At each end of an air cylinder, one part has to do three things: seal round a plug so that trapped air slows the piston, let air back in freely when the stroke reverses, and take the piston's landing.

The datum is the end face of the cap's spigot; positive is toward the piston. The seat is a 36 mm bore, 6 mm deep, with a 37.2 mm groove from -6 to -4. Behind it is a 27 mm opening to the air port. The plug is 24 mm in diameter with a nose tapered to 21.5 mm. The piston's flat face should meet the part at +2 and must never touch the spigot. The stroke's tolerance is +2/0 mm, so at rest the air may press the piston up to 1 mm further at each end.

Air presses the piston on with 1,178 N normally, at 6 bar, and 2,356 N at most, at 12 bar, plus a blow of up to 1 J. Trapped air may reach 25 bar. Temperature reaches 80 °C. Quantity: 60,000 a year.

All three jobs suit one elastic piece, so I mould it in polyurethane of about 96 Shore A, which should be soft enough to seal and, at 80 °C too, stiff enough to stop the piston.

- **Buffer:** a 4 mm wall stands 2 mm out of the spigot. Heat sets its grade, as polyurethane is about a third softer at 80 °C than at room temperature. There a ring of 94 Shore A gives 1.1 mm under the highest thrust alone, more than the 1 mm allowed at rest, and with the 1 J blow on top it needs about 2.4 mm, so the piston strikes the spigot. My grade is half as stiff again, and 1.5 × 2/3 = 1, so at 80 °C it is as stiff as 94 Shore A is at room temperature. I choose it by its modulus, since two points of Shore A lie within the usual tolerance. I estimate that at 80 °C it gives 0.4 mm under the normal thrust and 0.75 mm under the highest. With the blow on top it gives 1.7 mm, which is to be tested at that heat. At room temperature it gives less. The lip's seal and lift are to be tested in this grade too.
- **Seal:** a thin conical lip, 23.6 mm at its edge, grips the 24 mm plug and points at the piston. Trapped air presses it on.
- **Check valve:** the lip's heel stands 1.5 mm off the plug once seated, so air from the port gets under the lip and lifts it.
- **Hold:** a bead, moulded at 37.5 mm, snaps into the groove.
- **Vents:** four slots across the crown, 2.5 mm wide and 1 mm deep, let air reach the whole piston while it rests there.

The model, in build123d:

```python
"""Cushion ring. Buffer, cushion seal and check valve in one: its lip points at the piston and lifts when air comes from the port."""

from build123d import *

SMALL_BREAK = 0.3
SEAT_D, SEAT_L = 36, 6  # for the cushion ring
SEAT_GROOVE_D, SEAT_GROOVE_W = 37.2, 2
BUFFER = 2  # the cushion rings stand so far out of the spigots; at 80 C they give 0.4 at 6 bar and 0.75 at 12, within the stroke's +2/0 of ISO 15552
PLUG_D = 24
RING_PRESS = 0.25
RING_WALL, RING_BASE, RING_ROOT = 4, 2, 0.55  # cushion ring of about 96 Shore A, about 3 kN/mm as a buffer at 80 C
RING_CROWN_LEAD, RING_LIP_PRESS = 0.6, 0.2
RING_LEAD, RING_TIP_LEAD, RING_TIP_W, RING_TIP_Z = 1.95, 0.2, 0.5, 0  # its lip is thin, and its heel stands well clear of the plug
RING_LIP_Z, RING_PLAY, BEAD_L = -0.5, 0.1, 0.6
BEAD_D, BEAD_Z = SEAT_GROOVE_D + 2 * (RING_PRESS - RING_PLAY), SEAT_GROOVE_W - SEAT_L - RING_PLAY  # as moulded; the seat closes the bead with the wall
RING_VENTS, RING_VENT_W, RING_VENT_DEPTH = 4, 2.5, 1


def ring_section(*points):
    """Half the section of a round piece, from (radius, z) points."""
    with BuildSketch(Plane.XZ) as section:
        Polygon(*points, align=None)
    return section.sketch


wall, lip = SEAT_D / 2 + RING_PRESS, PLUG_D / 2 - RING_LIP_PRESS
inside, tip = wall - RING_WALL, lip + RING_TIP_LEAD
with BuildPart() as ring:
    revolve(ring_section(
        (lip + RING_LEAD, -SEAT_L), (wall - SMALL_BREAK, -SEAT_L), (BEAD_D / 2, BEAD_Z - BEAD_L), (BEAD_D / 2, BEAD_Z), (wall, BEAD_Z),  # bead
        (wall, 0), (wall - RING_CROWN_LEAD, BUFFER), (inside + SMALL_BREAK, BUFFER), (inside, RING_BASE - SEAT_L),  # buffer
        (inside - RING_ROOT, RING_BASE - SEAT_L), (tip + RING_TIP_W, RING_TIP_Z), (tip, RING_TIP_Z), (lip, RING_LIP_Z)), Axis.Z)  # lip
    # Vents let the air reach the whole piston while it rests on the buffer
    with Locations((0, 0, BUFFER)), PolarLocations(inside + RING_WALL / 2, RING_VENTS, start_angle=180 / RING_VENTS):
        Box(RING_WALL + 2 * SMALL_BREAK, RING_VENT_W, RING_VENT_DEPTH, align=(Align.CENTER, Align.CENTER, Align.MAX), mode=Mode.SUBTRACT)

result = ring.part
```
